Two Ø44 cable conduits leave the top of a robot's turning head through a rubber block. We need the part that presses the block down, so that it seals and grips.
- Origin: the block's centre. The conduits stand at x = ±23.5, y = 0, and must not touch metal.
- Rubber block: Ø116, 31.5 mm high when free
- Four spacer tubes, Ø8, stand through it on a 103 mm circle, at 60°, 120°, 240° and 300°. They end 30 mm above the block's seat, over M5 threads.
- Nothing may stick out past the block.

The conduits tug and twist as the arm moves. Splashes and dust. One per robot, 1,000 robots a year.

This is a flat clamp ring, laser-cut from 3 mm DC01 and zinc plated.

It comes down on the four spacers, so the rubber is always squeezed by 31.5 − 30 = 1.5 mm, however hard the screws are pulled.

One slot, 95 × 48 mm, passes both conduits with 2 mm of air round each. Two separate holes of that size would leave no metal between them, since the conduits are only 3 mm apart.

The outline follows what it must cover: a radius of 33.5 round each conduit leaves a 9.5 mm band at the ends, and 6.5 mm corners surround the Ø5.5 screw holes. The corners reach radius 58, flush with the block, and the ends stop 1 mm inside it.

CAD program (CadQuery, mm):

```python
"""Gland plate. X and Y run from the block's centre; z = 0 is the plate's underside, on the spacers' ends."""

import math
import cadquery as cq

CLEARANCE = {3: 3.4, 4: 4.5, 5: 5.5, 6: 6.6, 8: 9, 10: 11, 12: 13.5, 16: 17.5, 20: 22}


def polar(r, angle):
    return r * math.cos(math.radians(angle)), r * math.sin(math.radians(angle))


def belt(circles):
    """The outline of a belt laid anticlockwise round circles (u, v, r); a negative radius is a hollow."""
    spans = []
    for (u0, v0, r0), (u1, v1, r1) in zip(circles, circles[1:] + circles[:1]):
        u, v = polar(1, math.degrees(math.atan2(v1 - v0, u1 - u0) - math.acos((r0 - r1) / math.hypot(u1 - u0, v1 - v0))))
        spans.append(((u0 + u * r0, v0 + v * r0), (u1 + u * r1, v1 + v * r1)))
    line = cq.Workplane("XY").moveTo(*spans[0][0])
    for (_, b), (c, _) in zip(spans, spans[1:] + spans[:1]):
        line = line.lineTo(*b).tangentArcPoint(c, relative=False)
    return line.close()


BOSS_R = 58
GLAND_SCREWS = [polar(51.5, a) for a in (60, 120, 240, 300)]
CONDUIT_D = 44
CONDUIT_PITCH = 47
GLAND_THICKNESS = 3

result = (
    belt([(u, v, 6.5) for u, v in GLAND_SCREWS[:2]] + [(-CONDUIT_PITCH / 2, 0, BOSS_R - CONDUIT_PITCH / 2 - 1)]
         + [(u, v, 6.5) for u, v in GLAND_SCREWS[2:]] + [(CONDUIT_PITCH / 2, 0, BOSS_R - CONDUIT_PITCH / 2 - 1)])
    .extrude(GLAND_THICKNESS)
    .faces(">Z").workplane(origin=(0, 0, 0))
    .slot2D(CONDUIT_PITCH + CONDUIT_D + 4, CONDUIT_D + 4)
    .cutThruAll()
    .pushPoints(GLAND_SCREWS)
    .hole(CLEARANCE[5])  # gland screws
)
```
